Side wall of a door recess in a round dome, on the right as seen from outside.

- Datum: the outer face of the door frame, the frame's middle line, and the hall floor.
- The visible face starts 492 mm right of the middle line and opens outward by 7°.
- It runs out to the dome's wall, about 40 mm away at the floor and 520 mm at half height, and must close against its curve.
- Deck at 1,980 mm height, underside of the recess's ceiling at 4,194 mm.
- The frame offers an 8 mm aluminium flange, flush with the datum face. Its 9 mm holes are 547 mm from the middle line, at heights 2,200 to 4,000 mm in steps of 450 mm.
- It steadies the door frame against the shell: about 0.5 kN, either way.
- The dome's wall is white ABS V0. Indoors; two a year.

One sheet does two jobs: it closes the recess and bolts to the door frame. It is cut by router from 6 mm white ABS V0, which matches the shell and bonds to it, and is bent once while hot. A laser would melt the edge and give off poisonous fumes. Because the face opens by 7°, the bend is 97°. The inside radius is 6 mm, one sheet thickness.

The flange turns away from the doorway, so its five bolts are hidden behind the cheek and reached from inside the dome. It is 80 mm wide. The holes lie 55 mm from the corner, clear of the bend, and 25 mm from the edge. Each bolt carries about 0.1 kN.

The outer edge is cut to the dome's own profile, so it is shallow at the floor and deepest near half height. The sheet is 2,214 mm tall and fills the space between deck and ceiling.

CAD program (CadQuery, mm):

```python
"""Right recess cheek.

x runs outward along the cheek and is 0 abreast of the dome's axis; the corner at the door frame's outer face is at x = 2463.
y is the height above the hall floor. The visible face is at z = 6.
"""

from math import cos, radians, sin, sqrt, tan
import cadquery as cq

METRIC = {3: (0.5, 3.4, 5.5, 2.5), 4: (0.7, 4.5, 7, 3), 5: (0.8, 5.5, 8.5, 4), 6: (1, 6.6, 10, 5), 8: (1.25, 9, 13, 6), 10: (1.5, 11, 16, 8), 12: (1.75, 13.5, 18, 10), 16: (2, 17.5, 24, 14), 20: (2.5, 22, 30, 17)}
HEAD_Z = 1570
YOKE_H = 100
PAD_T = 25
# Stock hollow sections: width, height, wall
CROWN_TUBE = (100, 180, 5)
RADIAL_TUBE = (60, 100, 4)
GIRDER_Z = HEAD_Z + YOKE_H + PAD_T
FRAME_Z = GIRDER_Z + CROWN_TUBE[1]
DECK_Z, DECK_T = FRAME_Z + RADIAL_TUBE[1], 5
FLOOR_Z = DECK_Z + DECK_T
DOME_R, DOME_Z, WALL_ARC, WALL = 3000, 3350, 3800, 6
BAND_R, BAND_Z, SKIRT_MID, GROOVE_LIP, GROOVE_FLOOR, GROOVE_TOP = 2520, 1990, (2700, 2100), (2850, 2240), (2820, 2335), 2410
SHOULDER_Z, CREASE_R = 4470, 50
DOOR_X = 90
DOOR_Y = -2410
RECESS_W, RECESS_TOP, SPLAY = 984, 4200, 7
CHEEK_FLANGE = 80
CHEEK_BOLT = 55
CHEEK_BOLT_Z = range(2200, 4100, 450)


def wall_r(z):
    """The outside radius of the barrel at that height."""
    return DOME_R - WALL_ARC + sqrt(WALL_ARC**2 - (z - DOME_Z) ** 2)


CHEEK_Y = (RECESS_W / 2 + DOOR_X) * cos(radians(SPLAY)) + DOOR_Y * sin(radians(SPLAY))
CHEEK_TURN = 90 + SPLAY
CHEEK_SETBACK = 2 * WALL * tan(radians(CHEEK_TURN / 2))
CHEEK_X = (RECESS_W / 2 + DOOR_X) * sin(radians(SPLAY)) - DOOR_Y * cos(radians(SPLAY)) + CHEEK_SETBACK
CHEEK_H = RECESS_TOP - WALL - FLOOR_Z


def dome_profile():
    """The dome as (x, z), from below the rim to the shoulder: skirt, groove, barrel."""
    foot, lip, shoulder = (BAND_R, FRAME_Z - 200), (wall_r(GROOVE_TOP), GROOVE_TOP), (wall_r(SHOULDER_Z), SHOULDER_Z)
    return (
        cq.Sketch()
        .segment((0, foot[1]), foot)
        .segment(foot, (BAND_R, BAND_Z))
        .arc((BAND_R, BAND_Z), SKIRT_MID, GROOVE_LIP)
        .segment(GROOVE_LIP, GROOVE_FLOOR)
        .segment(GROOVE_FLOOR, lip)
        .arc(lip, (DOME_R, DOME_Z), shoulder)
        .segment(shoulder, (0, SHOULDER_Z))
        .segment((0, SHOULDER_Z), (0, foot[1]))
        .assemble()
        .vertices(cq.selectors.BoxSelector((1, BAND_Z - 1, -1), (DOME_R, GROOVE_TOP + 1, 1)))
        .fillet(CREASE_R)
    )


# The flat of the cheek, from its bend outward; y is up. Its edge follows the wall.
flat = (
    cq.Workplane("XY", origin=(-((CHEEK_Y + WALL) ** 2) / (2 * wall_r(GROOVE_TOP)), 0, 0))
    .placeSketch(dome_profile())
    .extrude(WALL)
    .intersect(cq.Workplane("XY", origin=(CHEEK_X, FLOOR_Z, 0)).box(DOME_R, CHEEK_H, WALL, centered=False))
)

bend = (
    cq.Workplane("YZ", origin=(CHEEK_X, FLOOR_Z, 0))
    .rect(CHEEK_H, WALL, centered=False)
    .revolve(CHEEK_TURN, (0, -WALL, 0), (-1, -WALL, 0))
)

flange = (
    cq.Workplane("XY", origin=(CHEEK_X + CHEEK_SETBACK - CHEEK_FLANGE, FLOOR_Z, 0))
    .box(CHEEK_FLANGE - CHEEK_SETBACK, CHEEK_H, WALL, centered=False)
    .faces(">Z")
    .workplane(origin=(0, 0, 0))
    .pushPoints([(CHEEK_X + CHEEK_SETBACK - CHEEK_BOLT, z) for z in CHEEK_BOLT_Z])
    .hole(METRIC[8][1])
    .rotate((CHEEK_X, 0, -WALL), (CHEEK_X, -1, -WALL), CHEEK_TURN)
)

result = flat.union(bend).union(flange)
```
